Inside a flat tether module this part lies on a thin folded tray and holds winch, lifts and guide posts in line. From the midpoint between the posts, with x forward, the posts stand at x = ±45 with 58 mm feet, 35 mm pilots and four M4 threads on 48 mm circles. The lifts stand at y = ±58 on 55 mm round feet with three M4 threads on 46 mm circles, and their 8 mm spindles reach 2 mm below those feet. The winch stands at x = 218 on a 152 mm foot with a 120 mm pilot and six M4 threads on a 142 mm circle. The tether pulls with up to 1,000 N, 67 mm above the tray. Two are needed a year.

Posts and lifts must stay parallel and at the right spacing or the lift binds, and a folded tray can't promise that. One plate of 6 mm aluminium 6061-T6 takes all five feet. The laser cuts the outline; the posts' 35 mm seats and the lifts' 1 mm deep recesses are milled in one clamping.

The plate follows the feet and narrows to 110 mm between posts and winch. A 54 × 64 mm window there leaves two bands of 23 mm. The pull acts 64 mm above mid-plate, so 64 Nm bend the bands: 64,000 / (2 × 23 × 6² / 6) = 232 MPa. That is under yield even for the keel alone, and the tray, held by ten M4 screws, shares it.

All foot screws come from below and are countersunk, so the plate lies flat on the tray. Holes of 28 mm under the lifts leave the spindle ends free.

CAD program (CadQuery, mm):

```python
"""Module keel. Locates guide posts, lifts and winch, and takes the tether's pull from one to the other.
Its origin lies on the tray's top, 92 mm ahead of the midpoint between the posts."""

import math
import cadquery as cq

CLEAR = {2.5: 2.9, 3: 3.4, 4: 4.5, 5: 5.5, 6: 6.6, 8: 9}
KEEL_T, KEEL_SEAT, KEEL_NECK, KEEL_WINDOW = 6, 1, 55, (54, 64)
LIFT_X = -92
LIFT_Y = 58
GUIDE_X = 45
POST_PILOT = 35
POST_FOOT = 58
POST_PCD = 48
LIFT_D = 55
LIFT_PCD = 46
WINCH_X = 126
BARREL_PILOT = 120
BARREL_FOOT = 152
BARREL_PCD = 142


def ring(pcd, count, start=0):
    return [(pcd / 2 * math.cos(a), pcd / 2 * math.sin(a)) for a in (math.radians(start + 360 * k / count) for k in range(count))]


def corners(length, width, x=0, y=0):
    return [(x + i * length / 2, y + j * width / 2) for i in (-1, 1) for j in (-1, 1)]


def both(points):
    """Each point and its twin on the other side."""
    return [(x, side * y) for x, y in points for side in (-1, 1)]


def closed(half):
    """A symmetric outline from its left half, anticlockwise."""
    return [(x, -y) for x, y in half] + list(half[::-1])


def moved(points, by):
    return [(x + by[0], y + by[1]) for x, y in points]


LIFT_POINTS, GUIDE_POINTS = both([(LIFT_X, LIFT_Y)]), moved(ring(2 * GUIDE_X, 2), (LIFT_X, 0))
BARREL_HOLES = ring(BARREL_PCD, 6, 0)
LIFT_HOLES = ring(LIFT_PCD, 3)
POST_HOLES = ring(POST_PCD, 4, 45)
KEEL_FEET = ([p for at in LIFT_POINTS for p in moved(LIFT_HOLES, at)] + [p for at in GUIDE_POINTS for p in moved(POST_HOLES, at)] + moved(BARREL_HOLES, (WINCH_X, 0)))
KEEL_HOLES = corners(76, 90, LIFT_X) + moved(both([(-70, 46), (30, 73), (73, 30)]), (WINCH_X, 0))  # all clear of the feet that stand on it

side, round_barrel = LIFT_Y + LIFT_D / 2 + 3, BARREL_FOOT / 2 + 3
corner = round_barrel * math.tan(math.pi / 8)
half = [(LIFT_X - GUIDE_X - POST_FOOT / 2 - 1, 20), (LIFT_X - 18, side), (LIFT_X + 18, side), (LIFT_X + GUIDE_X, KEEL_NECK),
        (WINCH_X - corner - round_barrel + KEEL_NECK, KEEL_NECK), (WINCH_X - corner, round_barrel), (WINCH_X + corner, round_barrel), (WINCH_X + round_barrel, corner)]

window = (
    cq.Workplane("XY")
    .box(*KEEL_WINDOW, KEEL_T, centered=(True, True, False))
    .edges("|Z").fillet(12)
    .translate(((LIFT_X + GUIDE_X + POST_FOOT / 2 + WINCH_X - round_barrel) / 2, 0, 0))
)

keel = (
    cq.Workplane("XY")
    .polyline(closed(half)).close()
    .extrude(KEEL_T)
    .edges("|Z").fillet(8)
    .faces(">Z").workplane(origin=(0, 0, 0))
    .pushPoints(LIFT_POINTS).circle(LIFT_D / 2 + 0.1).cutBlind(-KEEL_SEAT)
    .pushPoints([(WINCH_X, 0)]).hole(BARREL_PILOT + 0.3)
    .pushPoints(LIFT_POINTS + [(LIFT_X, 0)]).hole(28)
    .cut(window)
    .pushPoints(GUIDE_POINTS).hole(POST_PILOT)
    .pushPoints(KEEL_HOLES).hole(4)  # Tapped right through.
    .faces("<Z").workplane(origin=(0, 0, 0))
    .pushPoints(KEEL_FEET).cskHole(CLEAR[4], 2 * 1.12 * 4, 90)  # For ISO 10642.
)

result = keel
```
